- Drives one finger of a robotic hand, and must hold the finger when the motor is off.
- Datum: mesh point on the worm's axis; z away from the motor (mm).
- Wheel: bronze, 28 teeth, right-hand, module 0.5, axis 10 away. Teeth 0.87 thick at the pitch line, 20° flanks, 0.6 above and 0.7 below it. One turn moves one tooth.
- End bush: bore 3, z 3.2 to 6.8, with a flange face at 3.2 for light thrust. Open beyond.
- Neck bush: bore 5, z −13.5 to −11.9, fitted after the worm. Housing bore between the bushes: 8.
- Thrust bearing: bore 4, height 4, behind a 0.3 shim whose face is at z −13.8.
- Motor shaft: 3 across, two flats 1.5 apart, 2.6 engaged; 0.26 N m peak.
- Thrust toward the motor: about 340 N at peak.
- With power off, a person turns it by screwdriver from the far end.
- Greased. 1,200 a year.

Holding without current decides the thread. With one start on a 6 mm pitch diameter the lead angle is asin(0.5/6) = 4.8°, below the 7.3° friction angle of greased steel on bronze.

42CrMo4 is turned, thread-milled, hardened, ground and polished, so that the bronze wears and the worm doesn't.

- **Thread.** It is 7.2 mm across and 5.6 mm long. It is only 0.67 mm thick at the pitch line, because the weaker bronze has the thicker teeth; 0.04 mm of backlash remains.
- **Journals.** They are 2.97 and 4.97 mm, either side of the mesh.
- **Shoulder.** At z −13.8 the shaft steps down to 4.005 mm for the bearing. The shim bears on a ring of 6.6 mm²: 340 / 6.6 = 51 MPa.
- **Drive.** A slot 1.6 mm wide and 2.9 mm deep takes the motor's flats.
- **Release.** The far end has a 1 × 0.8 mm screwdriver slot.

CAD program (build123d, mm):

```python
"""Worm."""

from functools import cache
from math import asin, cos, degrees, pi, radians, sin, tan
from build123d import *

JOURNAL_FIT = 0.005             # the journal is so much larger than its thrust bearing's bore: k5
RUN = 0.03                      # play of a journal in its bush
MODULE, FLANK, BACKLASH = 0.5, 20, 0.04
ADDENDUM, DEDENDUM = 0.6, 0.7   # deep teeth, so that two always share the load
TOOTH_GAIN = 0.08               # the wheel's teeth are so much thicker than half a pitch, and the hard worm's thread thinner
WORM_PITCH_D = 6
LEAD_ANGLE = degrees(asin(MODULE / WORM_PITCH_D))
LEAD = pi * MODULE / cos(radians(LEAD_ANGLE))
WORM_D, WORM_ROOT_D = WORM_PITCH_D + 2 * ADDENDUM, WORM_PITCH_D - 2 * DEDENDUM
THREAD_HALF = 2.8
NECK_D = 4.5
NECK_L = 1.9
THRUST_BEARING = (4, 9, 4)
SHIM, END_FLOAT = (4, 8, 0.3), 0.05                     # DIN 988; each drive is gauged, and takes the 0.1 to 0.5 that leaves its worm 0.03 to 0.08 of float
END_BUSH, BUSH_FLANGE = (3, 5, 3.6), (5.8, 0.8)         # its flange takes the light thrust of opening
NECK_BUSH = (5, 8.5, 1.6)
END_SEAT, END_WALL = 4, 0.8
FLANGE_FACE = END_SEAT - BUSH_FLANGE[1]
NOSE_END = FLANGE_FACE + END_BUSH[2]
WORM_END, RELEASE_SLOT = NOSE_END - 0.1, (1, 0.8)       # a screwdriver in the slot opens a grip without power
LONG_SEAT = 13.8
DRIVE_SLOT, DRIVE_SLOT_DEPTH = 1.6, 2.9
THUMB_BULKHEAD = (4.6, 10.5)
THUMB_NECK, THUMB_COLLAR, THUMB_FLOAT, FOOT_TIP = 5.5, (6.4, 0.7), 0.08, (2.7, 0.6)


def level(z=0):
    return Plane.XY.offset(z)


def rounded_wire(corners):
    """A closed line through corners (u, v), or (u, v, radius) where one is round."""
    points, turns, edges = [Vector(*c[:2]) for c in corners], [], []
    for k, (point, corner) in enumerate(zip(points, corners)):
        before, after = (points[k - 1] - point).normalized(), (points[(k + 1) % len(points)] - point).normalized()
        half, radius = radians(before.get_angle(after)) / 2, corner[2] if len(corner) > 2 else 0
        reach = radius / tan(half)
        turns.append((point + before * reach, point + (before + after).normalized() * (radius / sin(half) - radius), point + after * reach) if radius else (point,))
    for turn, following in zip(turns, turns[1:] + turns[:1]):
        if len(turn) > 1:
            edges.append(Edge.make_three_point_arc(*turn))
        if (following[0] - turn[-1]).length > 1e-6:
            edges.append(Edge.make_line(turn[-1], following[0]))
    return Wire(edges)


class Outline(BaseSketchObject):
    """A polygon whose corners may be round."""

    def __init__(self, *corners, mode=Mode.ADD):
        face = Face(rounded_wire(corners))
        super().__init__(face if face.normal_at().Z > 0 else -face, mode=mode)


def worm_profile(seat=None):
    """(radius, z) of a worm's shaft, from its far end to the motor's. Without a seat it is the thumb's, which stands on its foot."""
    end, journal, neck = (END_BUSH[0] - RUN) / 2, (NECK_BUSH[0] - RUN) / 2, NECK_D / 2
    if seat:
        bearing, tail, start = (THRUST_BEARING[0] + JOURNAL_FIT) / 2, 0.2 - seat - SHIM[2] - THRUST_BEARING[2], -THREAD_HALF - NECK_L
        return [(end - 0.2, WORM_END), (end, WORM_END - 0.2), (end, FLANGE_FACE - END_FLOAT), (neck, FLANGE_FACE - END_FLOAT), (neck, start),
                (journal, start), (journal, -seat), (bearing, -seat), (bearing, tail + 0.2), (bearing - 0.2, tail)]
    (tip_d, tip_l), (collar_d, collar_l), foot, tail = FOOT_TIP, THUMB_COLLAR, NOSE_END - END_WALL, -THUMB_BULKHEAD[1]
    return [(tip_d / 2, foot), (tip_d / 2, foot - tip_l), (end, foot - tip_l), (end, FLANGE_FACE - 0.2), (neck, FLANGE_FACE - 0.2), (neck, collar_l - THUMB_NECK),
            (collar_d / 2, collar_l - THUMB_NECK), (collar_d / 2, THUMB_FLOAT - THUMB_NECK), (journal, THUMB_FLOAT - THUMB_NECK), (journal, tail + 0.2), (journal - 0.2, tail)]


THREAD_BLANK = [(WORM_D / 2 - 0.6, THREAD_HALF), (WORM_D / 2, THREAD_HALF - 0.6), (WORM_D / 2, 0.6 - THREAD_HALF), (WORM_D / 2 - 0.6, -THREAD_HALF)]


def groove_half(radius):
    return LEAD / 4 + (TOOTH_GAIN + BACKLASH) / 2 + (radius - WORM_PITCH_D / 2) * tan(radians(FLANK))


@cache
def make_worm(seat=LONG_SEAT):
    """Right-handed, one start, hard and polished; a groove faces +x at z = 0."""
    profile, root, over = worm_profile(seat), WORM_ROOT_D / 2, WORM_D / 2 + 0.1
    with BuildPart() as groove:
        with BuildLine() as path:
            Helix(LEAD, LEAD, WORM_PITCH_D / 2)
        with BuildSketch(Plane.XZ):
            Outline((root, -groove_half(root)), (over, -groove_half(over)), (over, groove_half(over)), (root, groove_half(root)))
        sweep(path=path.line, is_frenet=True)
    with BuildPart() as worm:
        with BuildSketch(Plane.XZ):
            Outline((0, THREAD_HALF), *THREAD_BLANK, (0, -THREAD_HALF))
        revolve(axis=Axis.Z)
        for turn in range(-3, 3):
            add(groove.part.moved(Pos(0, 0, turn * LEAD)), mode=Mode.SUBTRACT)
        with BuildSketch(Plane.XZ):
            Outline((0, profile[0][1]), *profile, (0, profile[-1][1]))
        revolve(axis=Axis.Z)
        with BuildSketch(level(profile[-1][1])):
            Rectangle(DRIVE_SLOT, WORM_D)
        extrude(amount=DRIVE_SLOT_DEPTH, mode=Mode.SUBTRACT)
        if seat:
            with BuildSketch(level(WORM_END)):
                Rectangle(RELEASE_SLOT[0], WORM_D)
            extrude(amount=-RELEASE_SLOT[1], mode=Mode.SUBTRACT)
    return worm.part


result = make_worm()
```
